A 450 kg forklift battery rolls in sideways on rollers and must then be fixed to the floor plate. One chock goes under the foot flange at each end. Take the flange's centre as datum.

- The rollers hold the flange's underside 8 mm above the floor.
- The flange overhang is 25 mm wide and 240 mm long.
- Two M10 bolts pass down through it, 100 mm either side of centre, into threads in the floor.
- A roller frame begins 21 mm inboard of the bolt line; the floor ends 17 mm outboard.
- For a battery change the chock must slide out sideways after the bolts are removed, with the battery still in place.
- Both ends use the same piece: 240 a year.

Without support, tightening the bolts would bend the flange down across the 8 mm gap. The chock fills exactly that gap, so the bolts clamp flange, chock and floor solidly and the battery can't roll.

Standard flat bar of 25 × 8 mm already has the right section, but it must be bright drawn to h11, 7.91 to 8.00 mm thick. Some 0.02 mm of zinc would bring the thickest of it to 8.02 mm, which sticks, so I use only bar that measures 7.95 mm or less. Plated, it then fills the gap to within 0.1 mm and still slides. Hot-rolled bar may be 0.5 mm too thick, and would not go under the flange. I saw it to 240 mm, the flange's full length, and drill two 11 mm holes. There are 7 mm of steel beside each hole.

S355 has ample strength for this. Each bolt is tightened to about 27 kN and presses mainly on the steel round its own hole. A circle as wide as the bar, less the hole, is some 400 mm², which makes about 68 MPa. The plain outline is symmetrical, so it fits either end and either way up, and nothing catches when it is drawn out. But a plain bar would lie flush under the flange, with nothing to pull it by. So I tap an M4 thread, 8 mm deep, in the middle of one long edge. That edge faces outward at either end, and for a battery change an M4 × 50 cap screw in it serves as the handle. The thread lies at half the bar's thickness, so the screw's 7 mm head just clears the floor. Zinc plating protects the sliding faces.

The part in CadQuery (millimetres):

```python
"""Battery chock."""

import cadquery as cq

BATTERY_Y = 660
CHOCK_T = 8
BATTERY_BOLTS = [(x, BATTERY_Y + y) for x in (493, -493) for y in (-100, 100)]
CLEAR = {3: 3.4, 4: 4.5, 5: 5.5, 6: 6.6, 8: 9, 10: 11, 12: 13.5, 14: 15.5, 16: 17.5, 20: 22}

result = (
    cq.Workplane("XY")
    .box(25, 240, CHOCK_T, centered=(True, True, False))
    .faces(">Z")
    .workplane(origin=(0, 0, CHOCK_T))
    .pushPoints([(0, y - BATTERY_Y) for _, y in BATTERY_BOLTS[:2]])
    .hole(CLEAR[10])
    .faces(">X")
    .workplane(centerOption="CenterOfBoundBox")
    .hole(4, 8)  # M4 thread in the outer edge, for the screw that draws it out
    .faces(">X")
    .workplane(centerOption="CenterOfBoundBox")
    .hole(3.3, 9.4)  # its core, drilled two pitches deeper
)
```
